Before each run a dispensing robot clears its four needles into a small vessel behind the work tables, where waste epoxy collects and hardens; 100 are needed a year. On the flat stone bed the tables end 20 mm ahead of the line that the needles purge on and a cover begins 110 mm behind it; the needles span 138 mm, the lowest the controller lets any of them go is 18 mm above the stone, and two M4 threads lie in the stone on the purge line, 155 mm to each side of the middle. Operators pry the hardened glue out with a plastic scraper.

Hardened epoxy has to come out in one lump, so I want a vessel without seams or tight upright corners, and walls that stand prying. It is milled from a block of high-density polyethylene, 330 x 30 x 16 mm, which epoxy doesn't stick to and whose walls give a little and spring back. Epoxy bonds to bare aluminium, and a plastic scraper won't shift the lump. At 16 mm high its rim stays 2 mm below the lowest needle. A rim at 18 mm would leave no gap: after a programming slip, a needle that sits a few tenths low could catch it and snap.

The well is 290 x 24 mm and 12 deep, about 83 ml. All four needles fall inside it with 76 mm to spare at each end, so they can purge at different places. Its upright corners have a 7 mm radius, which lets a stout cutter do the job and gives the scraper a way in.

Long walls are 3 mm thick and the floor 4 mm. The solid ends take two M4 screws with sunk heads, so the tray can be taken out to be emptied. Polyethylene grows far more than stone: over the 310 mm between the screws, 15 degrees make about 0.9 mm. The screws' holes are 5 mm wide, which lets the ends slide by 1 mm in all; the usual 4.5 mm would allow only 0.5 mm, and the tray could bow up toward the needles. The screws are tightened only lightly, so that the ends do slide.

The model, in build123d:

```python
"""Purge tray, of high-density polyethylene, which epoxy doesn't stick to."""

from build123d import *

DOWN = (0, 0, -1)
LOW = (Align.CENTER, Align.CENTER, Align.MIN)
CUT = Mode.SUBTRACT
CLEAR = {3: 3.4, 4: 4.5, 5: 5.5, 6: 6.6, 8: 9, 12: 13.5}  # ISO 273 medium
SINK = {3: 6.5, 4: 8, 5: 9.5, 6: 11}  # counterbores for ISO 4762


def grid(xs, ys):
    return [(x, y) for x in xs for y in ys]


def both(half):
    return (-half, half)


PURGE = (330, 30, 16)  # the rim stays 2 below the lowest needle
PURGE_SCREWS = both(155)


def on_z(z, points, x=0, y=0):
    return [(x + u, y + v, z) for u, v in points]


def rods(d, points, way, length, mode=Mode.ADD):
    with Locations(*[Location(Plane(p, z_dir=way)) for p in points]):
        Cylinder(d / 2, length, align=LOW, mode=mode)


def holes(d, points, way, depth):
    rods(d, points, way, depth, CUT)


def sunk(m, points, way, through, sink):
    holes(CLEAR[m], points, way, through)
    holes(SINK[m], points, way, sink)


def pad(plane, u, v, radius, amount, mode=Mode.ADD):
    """A rectangle with round corners on the plane, drawn out along its normal."""
    with BuildSketch(plane) as outline:
        with Locations((sum(u) / 2, sum(v) / 2)):
            RectangleRounded(abs(u[1] - u[0]), abs(v[1] - v[0]), radius)
    extrude(outline.sketch, amount=amount, dir=plane.z_dir, mode=mode)


def recess(x, y, z, radius):
    """A milled pocket with round upright corners."""
    pad(Plane.XY.offset(z[0]), x, y, radius, z[1] - z[0], CUT)


PURGE_WELL = (both(PURGE[0] / 2 - 20), both(PURGE[1] / 2 - 3), (4, PURGE[2]))

w, d, h = PURGE
with BuildPart() as part:
    Box(w, d, h, align=LOW)
    recess(*PURGE_WELL, 7)
    sunk(4, on_z(h, grid(PURGE_SCREWS, (0,))), DOWN, h, 6)
    holes(5, on_z(h, grid(PURGE_SCREWS, (0,))), DOWN, h)  # room for the polyethylene to grow

result = part.part
```
